A small winch must never let its wire jump off the spool, even when the wire goes slack. Design the piece that prevents it and leads the wire to its exit. Datum: the spool's axis.

- Spool: flanges 28 mm across and 13 mm over both, in a bracket slot 14.4 mm wide. The core is 20 mm and the wire 1 mm.
- The wire leaves sideways, 10.5 mm from the axis on the side of the bracket's floor.
- It passes a ceramic eyelet, 6 mm outside and 5 mm long, and a 1 mm felt washer, both carried by this piece.
- Room: floor 18 mm below the axis, roof 18.5 mm above, housing wall 33.5 mm away on the exit side.
- Two 2.4 mm holes in the bracket's wall, 14.5 mm either side of the axis and 15 mm below it.
- The spool's set screw and the wire's knot must be reachable from above.
- Wire pull 60 N; damp and grit. 80 a year.

The gap round the flanges decides everything: it is 0.4 mm, less than half the wire's thickness, so a slack turn cannot slip over the edge. The wire and perhaps a flange will brush the guard, so it is acetal, which slides well and keeps its size when damp.

It is milled from plate as one constant section, 13.8 mm thick, which covers both flanges and fits the slot with 0.6 mm to spare. The ring round the spool is 3.1 mm thick.

A snout reaches 33 mm from the axis, 0.5 mm short of the housing. Its channel is open across the full thickness, since the wire wanders from flange to flange. At the tip, a 5.92 mm bore takes the eyelet as a press fit; it is 6 mm deep, for eyelet and felt. The wire's slant puts about 10 N sideways on it.

Two 1.7 mm pilot holes take tapping screws, and a 10 mm window on top reaches set screw and knot.

The model, in CadQuery:

```python
"""Spool guard."""

import math

import cadquery as cq

CORE_D = 20
FLANGE_D = 28
WIRE_D = 1
WIRE_R = (CORE_D + WIRE_D) / 2  # the wire leaves on the side of the bracket's floor, and runs straight to its exit
GUARD_T, GUARD_R, GUARD_GAP, SNOUT, SNOUT_TOP, THROAT, THROAT_R, GUARD_WINDOW = 13.8, 17.5, 0.4, 33, -4, (-22.3, -9), 3.25, 10
GUARD_SCREWS = [(-14.5, -15), (14.5, -15)]
GUARD_PILOT = 1.7
EYELET_BORE = 5.92
EYELET_SEAT = 6
WIRE_WAY = 5


def guard_outline():
    """The snout points to -x; two screws hold the guard to the bracket's far wall."""
    hood = [(GUARD_R * math.cos(math.radians(a)), GUARD_R * math.sin(math.radians(a))) for a in (64, 128)]
    return (
        cq.Workplane("XY")
        .moveTo(GUARD_R, 0)
        .threePointArc(*hood)
        .lineTo(-SNOUT, SNOUT_TOP)
        .lineTo(-SNOUT, -GUARD_R)
        .lineTo(GUARD_R, -GUARD_R)
        .close()
        .extrude(GUARD_T / 2, both=True)
        .edges("|Z")
        .edges("<X or <Y")
        .fillet(2)
    )


def guard_room():
    """Close round the flanges, with a channel along the wire, toward the eyelet."""
    channel = (
        cq.Workplane("XY")
        .center(THROAT[0] / 2, THROAT[1])
        .slot2D(-THROAT[0] + 2 * THROAT_R, 2 * THROAT_R)
        .extrude(GUARD_T, both=True)
    )
    return (
        cq.Workplane("XY")
        .circle(FLANGE_D / 2 + GUARD_GAP)
        .extrude(GUARD_T, both=True)
        .union(channel)
        .edges("|Z")
        .edges(cq.selectors.BoxSelector((-FLANGE_D / 2, -FLANGE_D / 2, -1), (-THROAT_R, 0, 1)))
        .fillet(1)
    )


eyelet = cq.Workplane("YZ", origin=(-SNOUT, -WIRE_R, 0))

guard = (
    guard_outline()
    .cut(guard_room())
    .faces(">Z")
    .workplane(origin=(0, 0, 0))
    .pushPoints(GUARD_SCREWS)
    .hole(GUARD_PILOT)
    .cut(eyelet.circle(EYELET_BORE / 2).extrude(EYELET_SEAT))  # the eyelet is pressed in
    .cut(eyelet.circle(WIRE_WAY / 2).extrude(SNOUT + THROAT[0]))
    .cut(cq.Workplane("XZ").circle(GUARD_WINDOW / 2).extrude(-(GUARD_R + 1)))  # reaches the set screw and the knot: a new wire goes in with only the housing off
)

result = guard
```
